- Each height gauge has two of these toothed shafts. They roll on the measured rack and drive the sensor's gears; 6,000 a year.
- Datum: the plane through the column's axis and the rack's middle; heights run toward the user. The shaft's axis is 11.0 mm from the column's.
- Rack: hard-chromed steel, module 0.5, 20°, pitch line 6.5 mm from the column's axis, 5.3 mm wide at the tooth tips.
- Brass plates: at 8.0 to 9.5 mm with a 4.0 mm bore, and at 14.5 to 16.0 mm with a 2.0 mm bore. The shaft enters from the rack's side.
- Between the plates, one shaft carries a free-running gear (4.0 mm bore, 9.6 to 11.6 mm). Both carry a fixed part (3.0 mm bore, 11.7 to 14.4 mm).
- Room: another pinion's teeth pass 7.9 mm from the axis.
- Load: 5 N mm of constant spring torque; 300 mm/s along the rack.
- Oil film and fine chips reach the teeth.

The pitch radius is 11.0 - 6.5 = 4.5 mm, which gives 18 teeth of module 0.5. The teeth are 4 mm wide and stay within the rack's 5.3 mm.

From the teeth, the shaft steps down through 6, 3.97, 3.02 and 1.97 mm, so it passes through both plates from one side. The 6 mm neck is thinner than the 7.75 mm root circle, so the hob can run out. The 3.97 mm journal runs in the lower plate and also carries the free gear. The 3.02 mm length is a press seat, so one shaft suits both positions. Shoulders leave 0.1 mm of float at each plate.

The teeth overhang the bearings. The spring presses them on the rack with 5 / 4.5 = 1.1 N, and the lower journal takes 1.1 x 15.25 / 6.5 = 2.6 N, so it is the thicker one.

Wear here would become reading error. The shaft is therefore turned and hobbed from stainless steel 420, hardened to 52 HRC, and its journals are ground afterwards.

The model, in FreeCAD:

```python
"""Rack pinion. The origin lies on its axis at the free end of the teeth, 2 mm behind the datum plane; z runs toward the user. PLATE_Z counts from the datum."""

import FreeCAD as App
import Part
from FreeCAD import Vector
from math import acos, cos, degrees, pi, radians, sin, tan

PLAY = 0.03
EDGE = 0.2
RACK_M = 0.5
BACKLASH = 0.03
PINION_TEETH = 18
PLATE_Z = 8
PLATE_T = 1.5
FLOAT = 0.1
JOURNAL_D = 4
ARBOR_D = 3
PIVOT_D = 2
GEAR_T = 2
ARBOR_L = 2.7
PINION_W = 4
RACK_PINION = [(RACK_M * (PINION_TEETH + 2), PINION_W), (6, PLATE_Z - PINION_W / 2 - FLOAT),
               (JOURNAL_D - PLAY, PLATE_T + GEAR_T + 3 * FLOAT), (ARBOR_D + 0.02, ARBOR_L), (PIVOT_D - PLAY, PLATE_T + FLOAT)]


def polar(r, angle):
    return Vector(r * cos(radians(angle)), r * sin(radians(angle)), 0)


def length(steps):
    return sum(l for _, l in steps)


def flank(steps, start=0, edge=EDGE):
    """The (radius, z) corners of a stepped round piece, its outer edges chamfered."""
    radii, z, points = [0, *(d / 2 for d, _ in steps), 0], start, []
    for before, r, after, (_, l) in zip(radii, radii[1:], radii[2:], steps):
        points += [(r - edge, z), (r, z + edge)] if r - before > edge else [(r, z)]
        z += l
        points += [(r, z - edge), (r - edge, z)] if r - after > edge else [(r, z)]
    return points


def stepped(steps, start=0, edge=EDGE):
    points = [(0, start), *flank(steps, start, edge), (0, start + length(steps)), (0, start)]
    # drawn on the YZ plane, so that the seam of the revolution falls in a tooth gap
    return Part.Face(Part.makePolygon([Vector(0, r, z) for r, z in points]))


def teeth(module, count, backlash=BACKLASH):
    """A 20 degree involute wheel, one tooth on +x."""
    pitch, pressure = module * count / 2, radians(20)
    base, root, tip = pitch * cos(pressure), pitch - 1.25 * module, pitch + module
    half = lambda r: degrees((pi * module / 2 - backlash) / (2 * pitch) + tan(pressure) - pressure - tan(acos(base / r)) + acos(base / r))
    low, out = max(base, root), tip + 0.1 * module
    foot = half(low) * (1.15 if low > root else 1)
    edges = []
    for at in (360 * k / count for k in range(count)):
        rising = [polar(r, at - half(r)) for r in (low, pitch, out)]
        falling = [polar(r, at + half(r)) for r in (out, pitch, low)]
        if low > root:
            edges.append(Part.makeLine(polar(root, at - foot), rising[0]))
        edges.append(Part.Arc(*rising).toShape())
        edges.append(Part.makeLine(rising[-1], falling[0]))
        edges.append(Part.Arc(*falling).toShape())
        if low > root:
            edges.append(Part.makeLine(falling[-1], polar(root, at + foot)))
        edges.append(Part.makeLine(polar(root, at + foot), polar(root, at + 360 / count - foot)))
    return Part.Face(Part.Wire(edges))


steps = RACK_PINION
module = RACK_M
count = PINION_TEETH

body = stepped(steps).revolve(Vector(0, 0, 0), Vector(0, 0, 1), 360)
wheel = teeth(module, count).extrude(Vector(0, 0, length(steps)))

result = body.common(wheel)
Part.show(result)
```
